Top plate of a small diaphragm pump: it closes the valve sheet and connects two silicone hoses, 2.5 mm bore and 4 mm outside, that leave upward. Datum is the centre of its underside.

It lies on a plate 22 mm square with a 1.4 mm pin, 1 mm high, at (2, 5.7). Screws of 2.2 mm with 4.2 mm heads come from above on a 17 mm square. The sheet between them has 0.25 mm beads that this piece must press flat.

At x = 4 the inlet flap, 3.2 mm wide, rests against the underside and opens away from it. It must open at the slight suction of a pipette draining by gravity while the pump stands still. At x = -4 the outlet flap, 5 mm long, lies 0.5 mm below the underside, and its tip lifts by 1.2 mm.

Pressure reaches 0.2 bar and the flow 6.5 ml/s. Yearly need: 20,000.

The plate has to press the sheet's beads evenly with screws only at its corners, so I use PA6 with 30% glass, 2.2 mm thick and 22 mm square like the plate below.

The two valves ask for different undersides. Over the outlet flap is a recess of 4.6 x 5.7 mm, 0.9 mm deep. With the 0.5 mm already there, the tip has 1.4 mm for its 1.2 mm lift. At the inlet the flap needs a flat seat, but suction should act on much of it. The 1.2 mm air bore therefore widens to 2.2 mm at the face, which gives more than three times the area to pull the flap open.

Straight above each valve stands a barb, 6 mm long, with a 3.24 mm crest that stretches the hose by 1.3 times. At 8 mm spacing the stretched hoses stay more than 3 mm apart. Two mould jaws form the barbs. An off-centre pocket for the pin prevents turning the head round.

CAD program (CadQuery, mm):

```python
"""Port head."""

import cadquery as cq

PLAY = 0.1
CLEAR = 2.4
BARB_L = 6
BARB_R = 1.5
CREST_R = 1.62
AIR_R = 0.6
HOSE_BORE_R = 1.25
SQUARE = 22
BOLTS = 17
PORT_HEAD_H = 2.2
PORT_X = 4
PORT_R = 1.1
FLAP_W = 3.2
FLAP_L = 5
FLAP_GAP = 0.7
HEAD_PIN = (2, 5.7)
PIN_R = 0.7
PIN_H = 1


def turned(*points):
    """A round body about z from (radius, height) points."""
    return cq.Workplane("XZ").polyline(points).close().revolve(360, (0, 0, 0), (0, 1, 0))


def barb():
    """Hose barb: its tip enters the hose's bore, its crest is 1.3 times as wide."""
    return turned((0, -1), (BARB_R, -1), (BARB_R, 4.2), (CREST_R, 4.6), (HOSE_BORE_R - 0.05, BARB_L), (0, BARB_L))


def air_way(depth):
    """The drafted bore of a barb, down to this depth under its root."""
    return turned((0, -depth), (AIR_R, -depth), (AIR_R + 0.1, BARB_L), (0, BARB_L))


def pump_plate(z, height):
    outline = cq.Sketch().rect(SQUARE, SQUARE).vertices().fillet(2.5).reset()
    return cq.Workplane("XY", origin=(0, 0, z)).placeSketch(outline).extrude(height, taper=0.6)


def flap_room(x, depth):
    """The opening that a flap swings into."""
    return (
        cq.Workplane("XY")
        .center(x, 0)
        .rect(FLAP_W + 2 * FLAP_GAP, FLAP_L + FLAP_GAP)
        .extrude(depth)
        .edges("|Z")
        .fillet(1)
    )


part = pump_plate(0, PORT_HEAD_H)
for x in (-PORT_X, PORT_X):
    part = part.union(barb().translate((x, 0, PORT_HEAD_H)))
    part = part.cut(air_way(PORT_HEAD_H).translate((x, 0, PORT_HEAD_H)))

part = part.cut(flap_room(-PORT_X, 0.9))
# a wide seat, so that the idle pump lets a pipette drain
part = part.cut(cq.Workplane("XY").center(PORT_X, 0).circle(PORT_R).extrude(0.9))
part = part.cut(cq.Workplane("XY").center(*HEAD_PIN).circle(PIN_R + PLAY).extrude(PIN_H + 0.2))
part = part.cut(cq.Workplane("XY").rarray(BOLTS, BOLTS, 2, 2).circle(CLEAR / 2).extrude(PORT_HEAD_H))

result = part
```
